Needed: 80,000 drive tracks a year, two for each pool-cleaning robot. The track grips tile or liner under water and carries drive from the rear wheel to the front one.

Wheel axles are 258 mm apart and fixed, with no adjustment. Wheels are 91.0 mm across in front with 27 grooves, and 101.3 mm behind with 30. Grooves are 2.8 mm deep and 3.8 mm wide at the floor, widening outward.

Measured outward from the robot's middle, an inboard flange ends at 102 mm. The wheel grooves are closed at 140 mm by caps, whose edges go on to 144 mm, at radii up to 45.2 and 50.4 mm. Between the wheels a fixed side cover fills the loop from 138.4 mm outward, with its edge 0.8 mm inside the band.

The right track also turns a brush, which takes about 8 N from it. The robot presses down with some 13 N in water and weighs 54 N out of it. Chlorine, salt, sun and sand.

With fixed axles and no adjuster, the track must be its own spring. I mould an endless EPDM loop 10 mm, or 1.2 per cent, short. The band is 2.4 x 41 mm, so at a modulus of 8.5 MPa it keeps 98 x 0.012 x 8.5 = 10 N in each run. An 8 N pull to the brush leaves the slack run at about 6 N, still taut.

Seventy-six inside teeth match the wheels at 10.86 mm pitch once the loop is stretched. They are 2.6 mm deep and 3 mm wide at the tip, so they enter the grooves with play. They end at 138, for the caps to stop them at 140, but the side cover is in the way: its edge starts at 138.4 and reaches 1.8 mm into the teeth's path, so a track that drifts out by 0.4 mm rubs on it and can catch. Shorter teeth would only drift further before they met it, since it starts 1.6 mm short of the caps. So I ask the cover's designer to move its edge in by 2.6 mm, to 3.4 mm inside the band, where it clears the teeth's tips by 0.8 mm and leaves the caps to stop them. Beyond the teeth the band is relieved by 0.9 mm to clear the caps' edges.

Outside stand 40 forked lugs, 3 mm high, pointing left and right in turn. Their outer ends are chamfered. EPDM withstands chlorine and sun, and is soft enough to strip off the mould's core.

The part in FreeCAD (millimetres):

```python
"""Track."""

import math
import FreeCAD as App
import Part
from FreeCAD import Vector

WHEELBASE = 258
TRACK_TEETH, FRONT_TEETH, REAR_TEETH = 76, 27, 30
TRACK_IN, TRACK_OUT = 102.5, 143.5
BAND, LUG = 2.4, 3
BAND_RELIEF = 0.9  # where the band runs over the wheel caps
TREADS = 20  # pairs of forked lugs
TREAD_START = 8  # the first fork, along the track from its nose
FORK = [(0, 2.6), (12, 3), (22, 6.5), (32, 8.3), (42, 8.5)]  # along a lug from its stem, and half its width
FORK_NOTCH = (21, 3.8)  # depth, and half width less 0.6
TREAD_CHAMFER = 6
TOOTH_ROOT = 5
TOOTH_TIP = 3
TOOTH_DEEP = 2.6
TEETH_IN = 103
TEETH_OUT = 138
PITCH = 2 * WHEELBASE / (TRACK_TEETH - (FRONT_TEETH + REAR_TEETH) / 2)
FRONT_R, REAR_R = (teeth * PITCH / math.tau for teeth in (FRONT_TEETH, REAR_TEETH))
TRACK_SHORT = 10  # the loop is moulded 1.2% shorter than its way round the wheels, and is stretched on with 10 N in each run
LOOP = (WHEELBASE - TRACK_SHORT / 2) / 2  # from its middle to the centre of each end, as moulded
LOOP_TILT = math.asin((REAR_R - FRONT_R) / (2 * LOOP))
RIM_OUT = 140


def on_track(s, out=0.0):
    """The point s along the track's pitch line, clockwise from its nose, and out from it; and the way that is out."""
    run, nose = 2 * LOOP * math.cos(LOOP_TILT), FRONT_R * (math.pi / 2 - LOOP_TILT)
    loop = 2 * (run + nose + REAR_R * (math.pi / 2 + LOOP_TILT))
    s = (s / (TRACK_TEETH * PITCH) % 1) * loop
    side, s = (1, s) if s <= loop / 2 else (-1, loop - s)
    if s < nose + run:
        centre, radius, angle, along = -LOOP, FRONT_R, math.pi - min(s, nose) / FRONT_R, max(s - nose, 0)
    else:
        centre, radius, angle, along = LOOP, REAR_R, math.pi / 2 + LOOP_TILT - (s - nose - run) / REAR_R, 0
    way = Vector(math.cos(angle), side * math.sin(angle), 0)
    return Vector(centre + along * math.cos(LOOP_TILT), side * along * math.sin(LOOP_TILT), 0) + way * (radius + out), way


def track_line(out, z):
    """The loop that lies out from the pitch line."""
    def spot(at, radius, side):
        return Vector(at - (radius + out) * math.sin(LOOP_TILT), side * (radius + out) * math.cos(LOOP_TILT), z)

    a, b, c, d = spot(-LOOP, FRONT_R, 1), spot(LOOP, REAR_R, 1), spot(LOOP, REAR_R, -1), spot(-LOOP, FRONT_R, -1)
    return Part.Wire([
        Part.LineSegment(a, b).toShape(),
        Part.Arc(b, Vector(LOOP + REAR_R + out, 0, z), c).toShape(),
        Part.LineSegment(c, d).toShape(),
        Part.Arc(d, Vector(-LOOP - FRONT_R - out, 0, z), a).toShape(),
    ])


def track_band(*steps):
    return Part.makeLoft([track_line(out, z) for out, z in steps], True, True)


def tread_lug():
    """A forked lug as seen from outside; its stem points to -y."""
    length, (deep, half) = FORK[-1][0], FORK_NOTCH
    right, left = ([Vector(side * wide, along - length / 2, 0) for along, wide in FORK] for side in (1, -1))
    edges = []
    for points, end in ((right, -1), (left, 0)):
        spline = Part.BSplineCurve()
        spline.interpolate(points)
        edges += [spline.toShape(), Part.LineSegment(right[end], left[end]).toShape()]
    tip = Vector(0, length / 2, 0)
    notch = Part.Ellipse(tip + Vector(0, deep, 0), tip + Vector(half + 0.6, 0, 0), tip)
    face = Part.Face(Part.Wire(edges)).cut(Part.Face(Part.Wire(notch.toShape()))).Faces[0]
    return face.extrude(Vector(0, 0, LUG + 1)).fuse(face.extrude(Vector(0, 0, -LUG - 1))).removeSplitter()


middle, back, lug = (TRACK_IN + TRACK_OUT) / 2, BAND / 2, tread_lug()
envelope = track_band((back + LUG - 1, TRACK_IN), (back + LUG, TRACK_IN + 2), (back + LUG, TRACK_OUT - TREAD_CHAMFER), (back + 0.3, TRACK_OUT))
tread = []
for k in range(2 * TREADS):
    at, way = on_track(TREAD_START + k * TRACK_TEETH * PITCH / (2 * TREADS), back + 1)
    turn = (-1) ** k
    rotation = App.Rotation(Vector(-way.y * turn, way.x * turn, 0), Vector(0, 0, turn), way, "ZXY")
    place = App.Placement(at + Vector(0, 0, middle), rotation)
    tread.append(lug.transformed(place.toMatrix()).common(envelope))

track = track_band((back, TRACK_IN), (back, TRACK_OUT)).multiFuse(tread)
track = track.cut(track_band((-back, TRACK_IN), (-back, TEETH_OUT + 0.5), (BAND_RELIEF - back, RIM_OUT - 0.5), (BAND_RELIEF - back, TRACK_OUT)))

teeth = []
for k in range(TRACK_TEETH):
    corners = ((-TOOTH_ROOT / 2 - 0.25, 0.5), (-TOOTH_TIP / 2, -TOOTH_DEEP), (TOOTH_TIP / 2, -TOOTH_DEEP), (TOOTH_ROOT / 2 + 0.25, 0.5))
    points = [on_track(k * PITCH + s, out - back)[0] + Vector(0, 0, TEETH_IN) for s, out in corners]
    teeth.append(Part.Face(Part.makePolygon(points + points[:1])).extrude(Vector(0, 0, TEETH_OUT - TEETH_IN)))

result = track.multiFuse(teeth).removeSplitter()
Part.show(result)
```
